In a palm-sized aircraft, a Wi-Fi video module gives off 1 W, even while the craft stands still on a table. This part cools the module and clamps it down.

Datum: top face of the module's board, midway between the two clamp screws; y lengthwise, z up, mm.

- Module: 14 x 22 board, centred at y 0.5. Its chips are 0.9 high, and a plug at y -8.5 is 1.2 high.
- Soft thermal pad, 8 x 13 x 1, on the chips, to be squeezed to 0.8.
- Screws: 1.7 diameter at x ±9.6, y 0, into bosses whose tops are at z 1.7.
- A crossbar 4.4 wide runs along y 0 under the module, out to both side walls.
- Free room beside the module: x 7 to 10, y -9.6 (where a second crossbar ends) to 11.5, down to z -15, with air slots below.
- Aim: no more than 60 K above the air. Module faces left open add about 400 mm².
- As light as possible; 60,000 a year.

One watt in nearly still air needs area, and the free area is beside the module, not above it. So I bend a saddle from 0.4 mm aluminium 5052-H32, stamped in a progressive die, with four fins hanging down past the module's edges.

Each fin is 6 mm wide and reaches 15.5 mm below the web, into the air that rises from the slots. The fins stand in pairs with a 6 mm gap, which clears the 4.4 mm crossbar by 0.8 mm a side.

The saddle has about 1,300 mm² of surface. With the module's open faces that makes 1,700 mm². But about 150 mm² of the web's underside and as much of the module's top face each other across 1.7 mm, where the air hardly moves. That leaves 1,400 mm², and 1/(12 × 0.0014) = 60 K. The pad adds a few kelvin, and by that much the saddle misses the aim in bare metal.

So it must be anodised black before it is fitted. The 660 mm² on the outside of the fins and the top of the web then also radiate, at about 6 W/m²K, and 1/(12 × 0.0014 + 6 × 0.00066) = 48 K. Even with the pad's few kelvin the aim then looks reachable, but it has to be tested.

The web's underside rests on the bosses at z 1.7. That sets the pad's squeeze to 0.8 mm and clears the plug by 0.5 mm. Two ears with 2 mm holes take the screws. Relief cuts beside the bends keep them from tearing.

CAD program (build123d, mm):

```python
"""Heat spreader. An aluminium saddle that clamps the video module down. Its four fins hang over the air slots.
Here z 0 is the underside of the web, which lies at z 1.7 from the brief's datum."""

from build123d import *

FOAM_CORNER = 1
SPREADER_T = 0.4
SPREADER_L = 18
FIN_X, FIN_W, FIN_DROP, FIN_BEND_R, EAR_W, EAR_X, EAR_HOLE_D = 7.7, 6, 15.5, 0.4, 4.4, 9.6, 2

root, outside = FIN_X - FIN_BEND_R, FIN_X + SPREADER_T
with BuildPart() as p:
    with BuildSketch():
        Rectangle(2 * root, SPREADER_L)
        with GridLocations(2 * root, 0, 2, 1):  # relief beside the bends
            RectangleRounded(1.2, SPREADER_L - 2 * FIN_W, 0.3, mode=Mode.SUBTRACT)
        SlotOverall(2 * EAR_X + EAR_W, EAR_W)
        with GridLocations(2 * EAR_X, 0, 2, 1):
            Circle(EAR_HOLE_D / 2, mode=Mode.SUBTRACT)
    extrude(amount=SPREADER_T)
    with BuildSketch(Plane.XZ.offset(-SPREADER_L / 2), Plane.XZ.offset(SPREADER_L / 2 - FIN_W)):
        with BuildLine():
            RadiusArc((root, SPREADER_T), (outside, -FIN_BEND_R), FIN_BEND_R + SPREADER_T)
            Polyline((outside, -FIN_BEND_R), (outside, -FIN_DROP), (FIN_X, -FIN_DROP), (FIN_X, -FIN_BEND_R))
            RadiusArc((root, 0), (FIN_X, -FIN_BEND_R), FIN_BEND_R)
            Line((root, 0), (root, SPREADER_T))
        make_face()
        mirror(about=Plane.YZ)
    extrude(amount=FIN_W)
    fillet(p.edges().filter_by(Axis.X).group_by(Axis.Z)[0], FOAM_CORNER)

result = p.part
```
